A robot's bumper is a moulded ABS ring half that gives way by 10 mm when it touches something. Three of these parts carry each half above the base plate, let it slide and stop it at both ends.

Heights are from the plate's top face.
- Plate: 8 mm steel with an M4 thread under each guide.
- Bumper: a flat land 4 mm thick, its underside at 26.5 mm. The slot through it is 8.5 mm wide and 18.1 mm long, along the stroke.
- The half must slide freely under a 9 N spring force, without grease, and must not lift or rattle noticeably.
- It comes off upward for service.
- In the worst case the robot drives against a wall and one guide takes 190 N sideways at the land.

We need 6,000 a year.

This is a shouldered bush, turned from brass bar in one chucking, drilled through and parted off. Brass cuts fast and slides dry on ABS.

The lower part is 14 mm across and 26.5 mm tall, and its shoulder carries the land on both sides of the slot. Above it an 8 mm journal fills the slot with 0.5 mm of side play and leaves 10.1 mm of stroke. The journal is 4.3 mm long for a 4 mm land. A washer clamped on its end therefore holds the bumper down with 0.3 mm to spare and cannot pinch it.

A long M4 screw through the 4.5 mm bore holds everything. The 190 N push at 28.5 mm tips the guide with 5.4 N m. With 3 kN in the screw, the 7 mm radius of the foot resists with 21 N m. Undoing that screw frees the bumper upward.

The part in CadQuery (millimetres):

```python
"""Bumper guide."""

import cadquery as cq

WALL = 3  # moulded covers
CLEAR = {3: 3.4, 4: 4.5, 5: 5.5, 6: 6.6, 8: 9}  # ISO 273 clearance holes
CARRIER_TOP = 72
GUIDE_D = 8
PLATE_TOP = 42

shoulder, top = CARRIER_TOP - WALL - 0.5 - PLATE_TOP, CARRIER_TOP + 0.8 - PLATE_TOP

result = (
    cq.Workplane("XY")
    .circle(7)
    .extrude(shoulder)
    .faces(">Z")
    .workplane()
    .circle(GUIDE_D / 2)
    .extrude(top - shoulder)
    .faces(">Z")
    .edges()
    .chamfer(0.4)
    .faces(">Z")
    .workplane()
    .hole(CLEAR[4])
)
```
